Design the straight-cutting blade of a three-blade folding knife. Datum: its pivot centre, x toward the open point, y toward the back.

- Pin 2.3 mm; layer 2.15 mm thick.
- A spring presses at y = 3.4, from x = −3.5 to 3.9. Its end face, at x = 4.2 from y = 4.9 to 6.2, is the open stop. The shut stop is the spring's inner edge at (−12, 3.7).
- The handle ends at x = 6.9.
- Shut, a blade from the other end shares the layer beyond 28 mm from this pivot. It leaves only 0.8 mm free, on the far side.
- The 0.76 mm plate on that side is cut away there. A third blade lies about 0.5 mm beyond the plate.

It must reach 40 mm past the handle and open by thumbnail. It takes 50 N at mid-edge and 20 N sideways at the point. Owners oil it and sharpen on a plain stone. Volume: 60,000 a year.

Only 0.8 mm of the layer is free beside the other blade, too little for a blade that should stay stiff under 20 N sideways. I keep a full wedge, 1.40 mm at the root of the spine, and bend the blade 2.5° just past its plunge. By the point that moves it 1.7 mm, into the plate's cut-away. At the root 20 N × 38.3 mm over 1.31 mm³ is about 590 MPa, which O1 tool steel at 58 HRC carries easily.

The blank is 2.12 mm thick. Nick and bend are struck in one die before hardening, and the bevels are ground after it. The edge is almost straight, and the spine drops steeply to the point, 52.3 mm out, for a reach of 45 mm. The spine's corners are bevelled so that a passing edge slides by. The tang has flats at 3.4 mm and a 4.6 mm round between them, which lifts the spring as the blade turns.

The model, in CadQuery:

```python
"""Sheepfoot blade."""

from math import asin, copysign, cos, degrees, radians, sin, sqrt, tan
import cadquery as cq

TANG_T = 2.12
PIVOT_HOLE = 2.4
FLAT, HEEL_R, FRONT_FLAT, RELIEF = 3.4, 0.5, 8, 2
SHOULDER, SPINE, ROOT_R, KICK_R = 4.2, 6.2, 0.4, 0.9
HEEL_LAND, TIP_LAND, HONE = 0.6, 0.28, 20  # the thickness that the flat bevels leave at the edge; the honed bevel a side
SPINE_LAND, SPINE_BEVEL, RUN_OUT = 0.7, 35, 10  # the spine's corners are ground off, and lead a neighbour's edge past
PLUNGE_R, KNEE, EDGE_STOCK = 0.4, 1, 0.15
NICK_R, NICK_DEPTH, NICK_WALL, NICK_RAMP = 40, 0.45, 10, 58  # struck along an arc: a near-square wall toward the spine, and a ramp
LIFT, KICK, CHOIL, PLUNGE, HEEL = 1.2, (11.4, -5.2), 0.6, 13, -3.8
BELLY, TIP, SPINE_ROOT, HUMP = (46, -4.5), (52.3, -4.3), (13, 5.7), (46.6, 5.1)
NOSE, HUMP_R, GRIND, OFFSET, CRINK, SHUT, NICK = (50.6, 0.2), 5, 2.4, 0, -2.5, 7, (37.6, 4.0)


def slope(angle):
    return tan(radians(angle))


def round_corners(sketch, *corners):
    for at, radius in corners:
        sketch = sketch.reset().vertices(cq.selectors.NearestToPointSelector(at)).fillet(radius)
    return sketch.reset()


def cutting_edge(skip=0):
    """From the plunge, or so far past it, round the belly, and on past the point."""
    heel = cq.Vector(PLUNGE, HEEL)
    way = (cq.Vector(*BELLY) - heel).normalized()
    start = heel + way * skip
    edge = cq.Workplane().moveTo(start.x, start.y).lineTo(*BELLY).tangentArcPoint(TIP, relative=False)
    past = edge.val().tangentAt(1)
    return edge.line(past.x, past.y).wire()


def shoulder(y):
    """A point of the shoulder. It stands square to the back flat, so that the spring's tip drops past it freely."""
    return SHOULDER - (SPINE - y) * slope(RELIEF), y


def blade_outline():
    """The blank: tang, kick, choil, edge and spine."""
    tang_r = FLAT + LIFT
    heel_angle = asin(FLAT / tang_r)
    front_angle = heel_angle - radians(SHUT)
    back_heel = (-tang_r * cos(heel_angle), FLAT)
    front_heel = (-tang_r * cos(front_angle), -tang_r * sin(front_angle))
    root = shoulder(FLAT - (SHOULDER - back_heel[0]) * slope(RELIEF))
    choil = (PLUNGE, HEEL + CHOIL)
    start, belly, tip = ((x, y - EDGE_STOCK) for x, y in ((PLUNGE + 1.5 * CHOIL, HEEL), BELLY, TIP))
    outline = (
        cq.Workplane()
        .moveTo(*back_heel)
        .threePointArc((-tang_r, 0), front_heel)
        .polarLine(FRONT_FLAT, RELIEF - SHUT)
        .lineTo(*KICK)
        .lineTo(*choil)
        .lineTo(*start)
        .lineTo(*belly)
        .tangentArcPoint(tip, relative=False)
        .threePointArc(NOSE, HUMP)
        .lineTo(*SPINE_ROOT)
        .lineTo(SHOULDER, SPINE)
        .lineTo(*root)
        .close()
    )
    return round_corners(cq.Sketch().face(outline.val()),
                         (back_heel, HEEL_R), (front_heel, HEEL_R), (root, ROOT_R), ((SHOULDER, SPINE), ROOT_R),
                         (KICK, KICK_R), (choil, CHOIL), (HUMP, HUMP_R))


def spine_line():
    """From the point and over the hump; it runs out of the spine before the plunge."""
    root, hump = cq.Vector(*SPINE_ROOT), cq.Vector(*HUMP)
    way = (root - hump).normalized()
    inward = cq.Vector(-way.y, way.x)

    # the hump's rounding touches the nose's arc from within, and the straight spine
    nose = cq.Edge.makeThreePointArc(cq.Vector(*TIP), cq.Vector(*NOSE), hump)
    center, nose_r = nose.arcCenter(), nose.radius()
    across = (center - hump).dot(inward) - HUMP_R
    along = (center - hump).dot(way) - sqrt((nose_r - HUMP_R) ** 2 - across**2)
    hump_end = hump + way * along
    hump_start = center + (hump_end + inward * HUMP_R - center).normalized() * nose_r

    run_out = root - way * RUN_OUT
    return (
        cq.Workplane()
        .moveTo(*TIP)
        .threePointArc(NOSE, (hump_start.x, hump_start.y))
        .tangentArcPoint((hump_end.x, hump_end.y), relative=False)
        .lineTo(run_out.x, run_out.y)
        .tangentArcPoint((root.x + KNEE, root.y + 1), relative=False)
        .wire()
    )


def taper():
    """The flat bevels close in toward the point by this angle a side, so that the blade is strongest at its root."""
    return degrees((HEEL_LAND - TIP_LAND) / 2 / (TIP[0] - PLUNGE - KNEE))


def bevels():
    """Two flat bevels, two on the spine and two honed ones, each as (path, rise toward the point, height, angle)."""
    pairs = ((cutting_edge(), taper(), HEEL_LAND, GRIND), (spine_line(), 0, SPINE_LAND, SPINE_BEVEL), (cutting_edge(CHOIL), 0, 0, HONE))
    return [(path, rise := CRINK - face * closing, OFFSET + face * land / 2 - (PLUNGE + KNEE) * slope(rise), face * angle)
            for path, closing, land, angle in pairs for face in (1, -1)]


def ground_away(path, rise, z, angle):
    """What the wheel takes off as it follows the path. A flat bevel's wheel leaves a radius at the plunge."""
    is_flat = abs(angle) < HONE
    reach, clear = 2 * SPINE if is_flat else TANG_T, copysign(SPINE, angle)
    start, way = path.val().startPoint(), path.val().tangentAt(0)
    plane = cq.Plane(origin=(start.x, start.y, z), xDir=(-way.y, way.x, 0), normal=(way.x, way.y, 0))
    cut = (
        cq.Workplane(plane)
        .polyline([(-1, -slope(angle)), (reach, reach * slope(angle)), (reach, clear), (-1, clear)])
        .close()
        .sweep(path)
    )
    if is_flat:
        cut = cut.edges(cq.selectors.NearestToPointSelector((start.x, start.y + reach / 2, z))).fillet(PLUNGE_R)
    return cut.rotate((0, 0, 0), (0, 1, 0), -rise)


def crinked_strip(thickness):
    knee, run = PLUNGE + KNEE, TIP[0]
    middle = ((-2 * SPINE, 0), (knee, 0), (knee + run, run * slope(CRINK)))
    return (
        cq.Workplane("XZ")
        .polyline([(x, z - thickness / 2) for x, z in middle] + [(x, z + thickness / 2) for x, z in middle[::-1]])
        .close()
        .extrude(2 * SPINE, both=True)
    )


def nail_nick():
    """The room that the nick's punch takes."""
    (x, y), knee = NICK, PLUNGE + KNEE
    to_edge = cutting_edge().val().distance(cq.Vertex.makeVertex(x, y, 0))
    half = HEEL_LAND / 2 - (x - knee) * slope(taper()) + to_edge * slope(GRIND)
    root = OFFSET + half - NICK_DEPTH
    return (
        cq.Workplane("YZ", origin=(x, 0, 0))
        .polyline([(y, root), (y + TANG_T * slope(NICK_WALL), root + TANG_T), (y - TANG_T * slope(NICK_RAMP), root + TANG_T)])
        .close()
        .revolve(360, (0, root + NICK_R, 0), (1, root + NICK_R, 0))
        .rotate((knee, 0, 0), (knee, 1, 0), -CRINK)
    )


part = (
    cq.Workplane(origin=(0, 0, -SPINE))
    .placeSketch(blade_outline().circle(PIVOT_HOLE / 2, mode="s"))
    .extrude(2 * SPINE)
    .intersect(crinked_strip(TANG_T))
)
for cut in [*(ground_away(*bevel) for bevel in bevels()), nail_nick()]:
    part = part.cut(cut)

result = part
```
